Please design the block that joins a camera gimbal's post to the plate above it. Datum: the plate's underside, at the post's centre.

Above: four M3 screws come down through the plate on a 33 × 11 mm pattern, 33 across.
Below: two upright plates, 2 mm thick, with inner faces 20 mm apart. Each is held by two M3 screws, 11 mm apart fore and aft, 13 mm below the datum. The uprights' top edges are 8.5 mm below the datum and they are 22 mm deep fore and aft.

Some 0.6 kg hangs on the post, centred 62 mm ahead of it. Allow for a 3 g landing. One per aircraft, 400 aircraft a year.

A 3 g landing gives 0.6 × 9.81 × 3 = 18 N at 62 mm, so 1.1 N m tips the block forward. Across screws 11 mm apart that is about 50 N per screw, which threads in 6061 aluminium hold easily.

The block is a tee, milled from plate and anodised. Its flange is 40 mm wide and 5 mm thick, tapped right through for the four upper screws. The stem is 20 mm wide to fit between the uprights and ends 17 mm below the plate.

The corner under the flange keeps a 3.2 mm radius for the cutter. It ends 8.2 mm down, just clear of the uprights' top edges. The block is 18 mm deep, so it stays inside the uprights. A 14 × 7 mm window lightens the middle. The side threads are drilled in a jig.

CAD program (build123d, mm):

```python
"""Post head. A tee in (x, y), drawn from its top face, which meets the plate's underside at y = 0. Here y is up and z points forward, so FORE points down."""

from build123d import *

PLATE = 2
PITCH = {2: 0.4, 3: 0.5, 4: 0.7}
CUTTER_R = 3.2  # inside corners of milled pieces
DAMPER_HIGH = 12
DAMPER_Z = -29
FLOAT_TOP = DAMPER_Z - DAMPER_HIGH / 2
FLOAT_UNDER = FLOAT_TOP - PLATE
POST_GAP = 20
POST_DEEP = 20
POST_SCREW = 5.5
POST_HEAD_Z = -50
FORE = (0, -1, 0)
ON = (Align.CENTER, Align.CENTER, Align.MIN)
CUT = Mode.SUBTRACT
SIDES = (1, -1)


def grid(wide, deep, x=0, y=0):
    return [(x + i * wide / 2, y + j * deep / 2) for i in SIDES for j in SIDES]


def both_hands(half):
    """An outline from its half at +x."""
    return half + [(-x, y) for x, y in reversed(half)]


POST_HEAD_HOLES = grid(33, 2 * POST_SCREW)


def boss(at, along, d, length, mode=Mode.ADD):
    with Locations(Plane(at, z_dir=along)):
        Cylinder(d / 2, length, align=ON, mode=mode)


def bore(at, along, d, depth):
    boss(at, along, d, depth, CUT)


def tap(at, along, depth, d=3, beyond=2):
    """A tapped hole, with its core drilled on beyond the thread."""
    bore(at, along, d, depth)
    bore(at, along, d - PITCH[d], depth + beyond)


def outline(points, radius=0, inside=0):
    """A face through the points, with its corners rounded; inside corners may take a larger radius, for the cutter."""
    if sum(a[0] * b[1] - b[0] * a[1] for a, b in zip(points, points[1:] + points[:1])) < 0:
        points = points[::-1]
    face = Face(Wire.make_polygon(points))
    for a, b, c in zip(points[-1:] + points[:-1], points, points[1:] + points[:1]):
        hollow = (b[0] - a[0]) * (c[1] - b[1]) < (b[1] - a[1]) * (c[0] - b[0])
        if size := max(radius, inside * hollow):
            face = face.fillet_2d(size, [face.vertices().sort_by_distance(b)[0]])
    return face


def windows(points, wide, deep, radius=3, angle=0):
    with Locations(*points):
        RectangleRounded(wide, deep, radius, rotation=angle, mode=CUT)


drop = POST_HEAD_Z - FLOAT_UNDER
with BuildPart() as part:
    with BuildSketch():
        add(outline(both_hands([(20, 0), (20, -5), (POST_GAP / 2, -5), (POST_GAP / 2, drop - 4)]), 0, CUTTER_R))
        windows([(0, -5.5)], 14, 7, CUTTER_R)
    extrude(amount=POST_DEEP / 2 - 1, both=True)
    for x, z in POST_HEAD_HOLES:
        tap((x, 0, z), FORE, 5, beyond=0)
    for x, z in grid(POST_GAP, 2 * POST_SCREW):
        tap((x, drop, z), (-x, 0, 0), 7, beyond=3)

result = part.part
```
